Five a year: a plate that closes the end of a frame bar and carries the idler of a toothed belt.

Datum is the idler's axis at mid adjustment; the belt runs forward from it.
- **Bar:** a 40 × 120 mm hollow section, end-on to the plate. It spans 35.5 to 75.5 mm ahead of the axis, and from 77.4 mm below to 42.6 mm above.
- **Axle:** an M16 stud through the plate with a 36 mm flange on the outer face. It must move at least 5 mm each way along the belt, be drawn by a screw, and not turn. The stud has an M6 cross thread 6 mm behind its flange.
- **Cover:** an ear lies flat 47.6 mm above the axis, with screw holes for M5 at 41.5 and 59.5 mm ahead, 6 mm in from the outer face.

If the belt's load jams, its two runs together pull forward with up to 1.8 kN, 27 mm outside the outer face.

One plate can close the bar, hold the axle and take the cover if its edges are thick enough to thread. I use 12 mm S235, laser cut, then drilled and tapped in its edges. M5 threads in the top edge leave 3.5 mm of steel each side.

The axle runs in a 16.5 mm slot with 7 mm of movement each way. From the bar rearward the plate tapers to a nose 50 mm tall, ending 39 mm behind the axis. A 6.6 mm hole runs through that nose at mid-thickness, so an M6 jack screw reaches the stud's cross thread. It draws the axle back and keeps it from turning.

The belt's offset bends the plate by 1,800 N × 33 mm = 59 N·m. At the slot about 75 mm of height remains: 59,000 / 1,800 = 33 MPa.

The plate stands 5 mm past the bar's top and rear, which leaves a corner for the weld. There is also a 20 × 54 mm window ahead of the bar.

The part in FreeCAD (millimetres):

```python
"""Idler plate."""

import math
import FreeCAD as App
import Part
from FreeCAD import Vector

X, Y, Z = Vector(1, 0, 0), Vector(0, 1, 0), Vector(0, 0, 1)
POLE_Z = 70
FRAME_Z = POLE_Z + 705  # underside of the bar
BAR = (40, 120, 2, 4)
BAR_FRONT = 1968
SHAFT_Y = 613
BELT_PITCH = 8
BELT_TEETH = 454
PULLEY_TEETH = 22
BELT_BACK = 1.55
PULLEY_R, BELT_SPAN, BELT_TOP = PULLEY_TEETH * BELT_PITCH / (2 * math.pi), (BELT_TEETH - PULLEY_TEETH) * BELT_PITCH / 2, POLE_Z + 812
SHAFT_Z = BELT_TOP - BELT_BACK - PULLEY_R
IDLER_PLATE_T = 12
IDLER_SLOT = (14, 16.5)
IDLER_PLATE_FRONT, IDLER_PLATE_TOP, IDLER_WINDOW = 1928, POLE_Z + 830, (20, 54)
JACK_SCREW, JACK_AT, PLATE_NOSE = 6, 39, 25  # a screw in the plate's edge draws the axle along its slot, and keeps it from turning
CHAIN_SPAN = 297.46
OUTPUT_Y = SHAFT_Y - CHAIN_SPAN
IDLER_Y = OUTPUT_Y + BELT_SPAN
COVER_SCREW = 5
IDLER_COVER_SCREW_YS = (1984, 2002)
PITCH = {3: 0.5, 4: 0.7, 5: 0.8, 6: 1, 8: 1.25, 10: 1.5, 16: 2}


def outline(*corners):
    """A polygon; a corner (x, y, r) is rounded."""
    points = [Vector(c[0], c[1], 0) for c in corners]
    bends = []
    for i, corner in enumerate(corners):
        p = points[i]
        if len(corner) > 2:
            r = corner[2]
            u = (points[i - 1] - p).normalize()
            v = (points[(i + 1) % len(points)] - p).normalize()
            half = u.getAngle(v) / 2
            middle = p + (u + v).normalize() * (r / math.sin(half) - r)
            bends.append((p + u * (r / math.tan(half)), middle, p + v * (r / math.tan(half))))
        else:
            bends.append((p,))
    edges = []
    for bend, following in zip(bends, bends[1:] + bends[:1]):
        if len(bend) > 1:
            edges.append(Part.Arc(*bend).toShape())
        edges.append(Part.LineSegment(bend[-1], following[0]).toShape())
    return Part.Face(Part.Wire(edges))


def slot(length, width):
    """A slot along x, centred on the origin; length is between the centres of its ends."""
    x, r = length / 2, width / 2
    return Part.Face(Part.Wire([
        Part.LineSegment(Vector(-x, -r, 0), Vector(x, -r, 0)).toShape(),
        Part.Arc(Vector(x, -r, 0), Vector(x + r, 0, 0), Vector(x, r, 0)).toShape(),
        Part.LineSegment(Vector(x, r, 0), Vector(-x, r, 0)).toShape(),
        Part.Arc(Vector(-x, r, 0), Vector(-x - r, 0, 0), Vector(-x, -r, 0)).toShape(),
    ]))


def bore(part, origin, axis, d, depth):
    """A hole in the part, from origin against the axis."""
    return part.cut(Part.makeCylinder(d / 2, depth, origin, axis * -1))


def tapped(part, origin, axis, d, depth):
    """A blind tapped hole with its core hole, which runs three pitches deeper."""
    part = bore(part, origin, axis, d, depth)
    return bore(part, origin, axis, round(d - PITCH[d], 1), depth + 3 * PITCH[d])


IDLER_COVER_TAPS = [Vector(y - IDLER_Y, IDLER_PLATE_TOP - SHAFT_Z, 0) for y in IDLER_COVER_SCREW_YS]
COVER_TAP = 13


def idler_plate():
    """It closes the rear bar's far end; the origin is on the idler's axis."""
    front, bar, low, high = IDLER_PLATE_FRONT - IDLER_Y, BAR_FRONT - IDLER_Y, FRAME_Z - SHAFT_Z, IDLER_PLATE_TOP - SHAFT_Z
    plate = outline((front, low, 6), (bar + BAR[0] + 5, low), (JACK_AT, -PLATE_NOSE, 12), (JACK_AT, PLATE_NOSE, 12), (bar + BAR[0] + 5, high), (front, high, 6))
    x, y = bar - IDLER_WINDOW[0] / 2 - 4, (low + high) / 2
    w, h = IDLER_WINDOW[0] / 2, IDLER_WINDOW[1] / 2
    window = outline((x - w, y - h, 4), (x + w, y - h, 4), (x + w, y + h, 4), (x - w, y + h, 4))
    solids = []
    for face in (plate, window, slot(*IDLER_SLOT)):
        face.translate(Z * (-IDLER_PLATE_T / 2))
        solids.append(face.extrude(Z * IDLER_PLATE_T))
    return solids[0].cut(solids[1]).cut(solids[2])


part = idler_plate()
part = bore(part, Vector(JACK_AT, 0, 0), X, 1.1 * JACK_SCREW, JACK_AT)
for place in IDLER_COVER_TAPS:
    part = tapped(part, place, Y, COVER_SCREW, COVER_TAP)

result = part
Part.show(result)
```
